- Carries the owner's name or initials in the middle of a writing box's top.
- Surroundings: a brass frame with an opening of 23.2 x 77.2 mm, corners 0.6 mm in radius. A line of dark wood, at least 1.5 mm wide, must show between frame and plaque on all sides.
- Beneath it: a flat plywood core, 1.5 mm below the finished surface.
- The top must finish level, because it lies on the table when the box is open.
- It will be engraved by hand, to order.
- 120 a year.

An engraver needs a plain, flat face in a metal that cuts cleanly and matches the frame, so this is sheet brass. At 1.5 mm thick it stands on the core and comes level with the top without a pocket or packing.

Its size follows from the line of wood. At 20 x 74 mm there is 1.6 mm to the frame all round. With 0.05 mm of glue room on each side of the strip, 1.5 mm of wood remains, as wide as it is thick.

The corners have the frame's 0.6 mm radius, so the three outlines look alike. There are no holes: glue holds the plaque, and its edges are trapped by the wood. It is laser-cut, which needs no tooling for a run of this size.

The part in FreeCAD (millimetres):

```python
"""Plaque."""

import FreeCAD as App
import Part
from FreeCAD import Vector

BRASS = 1.5
PLAQUE_W = 20
PLAQUE_L = 74
INLAY_R = 0.6  # corners of the plaque and its frame

plaque = Part.makeBox(
    PLAQUE_W, PLAQUE_L, BRASS, Vector(-PLAQUE_W / 2, -PLAQUE_L / 2, -BRASS)
)
upright = [e for e in plaque.Edges if e.BoundBox.ZLength > BRASS / 2]
result = plaque.makeFillet(INLAY_R, upright)

Part.show(result)
```
